In a bird whistle, a brass tube of 6.5 mm bore and 8 mm outside, this piece blocks the tube's foot and leaves only the thin air passage that blows across to the mouth's lip. The mouth is cut in one side of the tube and starts 7.0 mm from the foot. A leather valve shuts flat on the tube's end, so nothing may stand proud there. Air comes at 0.85 kPa, and about 14 cm³/s should pass. Solder or glue creeping into the passage would spoil the tone, and the piece must not be fitted the wrong way round. 300 a year.

The air passage sets the shape. At 0.85 kPa air could reach √(2 × 850 / 1.2) = 38 m/s without losses. A flat milled 2.95 mm from the axis would leave a gap 0.3 mm deep and 2.7 mm wide under the bore, about 0.55 mm². Over 6.9 mm of so thin a gap, friction takes about 24 Pa for each m/s, and entry and speed together about 1.5 v². So 850 Pa would give only 17 m/s, or 9 cm³/s, a third short of the 14. The flat is therefore milled 2.88 mm from the axis. The gap is then 0.37 mm deep and 3.0 mm wide, with 0.75 mm². Friction falls to about 16 Pa for each m/s, and the passage gives 14 cm³/s at 19 m/s.

The plug is turned from free-cutting brass to 6.48 mm, a close fit that sends the air over the flat. It's 6.9 mm long: one end stops at the mouth's edge, the other 0.1 mm inside the tube's foot, clear of the valve.

A 1.5 mm cross pin holds it without solder or glue. The pin's hole lies 0.6 mm off the axis, away from the flat, so the flat can only lie under the mouth. The plug can still be turned end for end, so the hole is at its middle, 3.45 mm from each end, and either end may go in first. With the hole 3.1 mm from one end and 3.8 mm from the other, a turned plug would stand 0.6 mm out of the tube's foot, and the valve couldn't shut. The tube's hole must match: its designer is asked to move it from 3.2 to 3.55 mm from the foot.

The model, in build123d:

```python
"""Whistle plug. A cross pin holds it with its flat under the mouth, and its end just below the valve's seat."""

from build123d import *

WHISTLE_D = 8
WHISTLE_BORE = 6.5
PLUG_L = 7
UP = (Align.CENTER, Align.CENTER, Align.MIN)
CUT = Mode.SUBTRACT


def outline(points, plane=Plane.XY):
    """A closed outline; a third number rounds that corner."""
    with BuildSketch(plane) as sketch:
        Polygon(*[p[:2] for p in points], align=None)
        for x, y, *radius in points:
            if radius:
                fillet(sketch.vertices().sort_by_distance((x, y, 0))[0], radius[0])
    return sketch.sketch


def stepped(z, steps, bore=0, edge=0.2, lead=0):
    """The half section of a turned piece that rises from z in steps (diameter, up to z), with broken edges; lead: a larger chamfer at both ends."""
    radii, points = [0, *[d / 2 for d, _ in steps], 0], [(bore / 2, z)]
    for (d, top), below, above in zip(steps, radii, radii[2:]):
        r, (low, high) = d / 2, [edge if beside else max(edge, lead) for beside in (below, above)]
        points += [(r - low, z), (r, z + low)] if r > below + low + 0.01 else [(r, z)]
        points += [(r, top - high), (r - high, top)] if r > above + high + 0.01 else [(r, top)]
        z = top
    return points + [(bore / 2, z)]


def half(profile):
    return outline(profile, Plane.XZ)


def drill(at, along, d, depth, point=False):
    """The room that a drill leaves, from at, to depth at its full diameter."""
    with BuildPart() as hole:
        revolve(half([(0, -0.6), (d / 2, -0.6), (d / 2, depth), (0, depth + 0.3 * d * point)]))
    return Plane(at, z_dir=along) * hole.part


WINDWAY = 0.37  # depth of the air passage; 0.3 would pass only 9 cm3/s
PLUG, PLUG_PIN_AT = stepped(0.1, [(WHISTLE_BORE - 0.02, PLUG_L)], edge=0.1), (-0.6, 3.55)  # the pin stands off the axis, so that the flat can only lie under the mouth, and at mid-length, so that either end may go in first

with BuildPart() as plug:
    revolve(half(PLUG))
    with Locations((WHISTLE_BORE / 2 - WINDWAY + 1, 0)):
        Box(2, 6, PLUG_L, align=UP, mode=CUT)
    add(drill((PLUG_PIN_AT[0], -WHISTLE_D / 2, PLUG_PIN_AT[1]), (0, 1, 0), 1.5, WHISTLE_D + 1), mode=CUT)

result = plug.part
```
